Cover for the drive that moves a drone along its near post; 20 a year. Datum: post axis at the tilt axis; x right, y towards the beam, z up, in mm.

- Metal carriage: x −15 to 14, y −15.5 to 22, z ±45. M3 threads in its ends at x 0, y 17. A plate closes the back at y 22.
- Servo and its mount: x 10 to 46, y down to −55, z ±31.
- Post: 20 round, with a 5 wide rack out to x 17.6, slides through top and bottom.
- End stops: a 28 rubber ring from below and, from above, a 4 cross pin that stands out of the post to y 16 at x 0; 340 N each.
- Cable link: pivots on a 6 pin along y at x 68, y −24, z 46. Its tongue is 13 wide and 36 round, and swings from 22° below level to 51° above. Its cables enter here.
- A 9 braided cable enters at x −22, y −36, z −3.

Concrete dust falls on it.

The stops decide the ends. They are 3 mm thick and lie directly on the carriage, so 340 N passes through the nylon in compression and doesn't bend the cover. The other walls only keep dust and fingers out, and 2 mm is enough.

A faceted shell with a pivot and cable ways is one print in PA12. The back is open, so the cover slides over the servo from outside, with its inner face 4 mm beyond the motor. One countersunk M3 screw at each end holds it, with the head flush so that it doesn't stand in the stops' way. The cross pin still lands partly on the upper head, which starts at about y 14. It presses there about 2 mm off the screw's axis and tries to tip the head. That does no harm: the nylon under that half of the head, 13 mm², bears even all 340 N at 26 MPa, and printed PA12 stands over 40.

The post's hole is 21.5 mm, with a 6.5 mm slot for the rack. That leaves play all round, so the cover never rubs on the post.

The link's fork grows out of the upper corner: 20 mm wide, with a 13.8 mm slot. The pin presses into 5.9 mm holes. A channel behind the fork leads the link's cables inside, and the braided cable has a 10 mm hole.

The model, in FreeCAD:

```python
"""Near housing."""

import FreeCAD as App
import Part
from FreeCAD import Vector

SIDES = (-1, 1)
WALL = 2
GUIDE_D = 20
FLAT_X = 9.6
FEED_RACK_H = 8
RACK_WAY = 6.5
POST_Y = 330
CARRIAGE_BACK = 22
CARRIAGE_L = 90
HOUSING_SCREW_Y = 17
HOUSING_SIDE = [(-30, 48), (-30, -48), (39, -48), (67, -34), (67, 24), (44, 48)]
HOUSING_PLAN = [(-30, CARRIAGE_BACK), (-30, -22), (-7, -61), (37, -61), (67, -49), (67, CARRIAGE_BACK)]
HOUSING_HALF, LOOP_AT, LOOP_OUT, LOOP_D = 48, (-22, -35.5, -3), (-0.83, -0.56, 0), 9
BROW = [(5, -61, 48), (37, -61, 32), (67, -49, 24)]  # the facet that leads to the link's shoulder
CORNER = 28
SHOULDER = (68, 46)
KNUCKLE_D = 36
KNUCKLE_W = 20
PIN_PRESS = 5.9
FORK_GAP = 13.8
LINK_Y = POST_Y + CORNER / 2 + KNUCKLE_W / 2
AXES = {"Y": Vector(0, 1, 0), "Z": Vector(0, 0, 1)}


def both(half):
    return (-half, half)


def across(axis, at, u, v):
    """A point on the plane square to an axis: (x, z) for Y, (x, y) for Z."""
    return Vector(u, at, v) if axis == "Y" else Vector(u, v, at)


def prism(axis, span, points):
    corners = [across(axis, span[0], u, v) for u, v in points]
    face = Part.Face(Part.makePolygon(corners + corners[:1]))
    return face.extrude(AXES[axis] * (span[1] - span[0]))


def block(xs, ys, zs):
    return Part.makeBox(xs[1] - xs[0], ys[1] - ys[0], zs[1] - zs[0], Vector(xs[0], ys[0], zs[0]))


def boss(axis, d, span, place=(0, 0)):
    """A cylinder along an axis, at a place on the plane across it."""
    return Part.makeCylinder(d / 2, span[1] - span[0], across(axis, span[0], *place), AXES[axis])


def inset(points, by):
    """A convex outline, anticlockwise, moved in."""
    moved = []
    for before, here, after in zip(points[-1:] + points[:-1], points, points[1:] + points[:1]):
        a = Vector(here[0] - before[0], here[1] - before[1], 0).normalize()
        b = Vector(after[0] - here[0], after[1] - here[1], 0).normalize()
        shift = Vector(-a.y - b.y, a.x + b.x, 0) * (by / (1 + a.dot(b)))
        moved.append((here[0] + shift.x, here[1] + shift.y))
    return moved


def half_space(origin, normal):
    """A large box on the side of a plane that its normal points to."""
    box = Part.makeBox(400, 400, 400, Vector(-200, -200, 0))
    return box.transformed(App.Placement(origin, App.Rotation(Vector(0, 0, 1), normal)).toMatrix())


def housing_block(depth):
    """The faceted body of a post housing, so deep under its skin, open toward the beam."""
    plan = [(x, CARRIAGE_BACK if y > 0 else y) for x, y in inset(HOUSING_PLAN, depth)]
    chin = Vector(-0.29, 0.42, 0.86).normalize()
    a, b, c = [Vector(*p) for p in BROW]
    brow = (c - a).cross(b - a).normalize()
    body = prism("Z", both(CARRIAGE_L / 2 if depth else HOUSING_HALF), plan)
    body = body.common(prism("Y", both(2 * HOUSING_HALF), inset(HOUSING_SIDE, depth)))
    body = body.common(half_space(Vector(*HOUSING_PLAN[2], -HOUSING_HALF) + chin * depth, chin))
    return body.common(half_space(a + brow * depth, brow))


def housing():
    body = housing_block(0).cut(housing_block(WALL))
    body = body.cut(boss("Z", GUIDE_D + 1.5, both(HOUSING_HALF)))
    body = body.cut(block((0, FLAT_X + FEED_RACK_H + 1), both(RACK_WAY / 2), both(HOUSING_HALF)))
    for side in SIDES:
        inward = Vector(0, 0, -side)
        head = Vector(0, HOUSING_SCREW_Y, side * HOUSING_HALF)
        screw = Part.makeCone(3.4, 1.7, 1.7, head, inward)
        screw = screw.fuse(Part.makeCylinder(1.7, 4 - 1.7, head + inward * 1.7, inward))
        body = body.cut(screw)
    out = Vector(*LOOP_OUT).normalize()
    return body.cut(Part.makeCylinder(LOOP_D / 2 + 0.5, 7, Vector(*LOOP_AT) - out * 5, out))


def fork_slot(middle, pivot):
    """The room of a link's tongue, and the seat of its pin."""
    room = boss("Y", KNUCKLE_D + 0.8, [middle + y for y in both(FORK_GAP / 2)], pivot)
    return room.fuse(boss("Y", PIN_PRESS, [middle + y for y in both(KNUCKLE_W / 2)], pivot))


middle, (x, z) = POST_Y - LINK_Y, SHOULDER
fork = [middle + y for y in both(KNUCKLE_W / 2)]
cover = housing()
cover = cover.fuse(boss("Y", KNUCKLE_D, fork, SHOULDER))
cover = cover.fuse(prism("Y", fork, [(x - 30, z + 1), (x - 2, z - 26), (x, z), (x - 12, z + 13)])).removeSplitter()
cover = cover.cut(fork_slot(middle, SHOULDER))
cover = cover.cut(block((x - 20, x - 9), [middle + y for y in both(5)], (z - 26, z)))  # the link's cables

result = cover.removeSplitter()
Part.show(result)
```
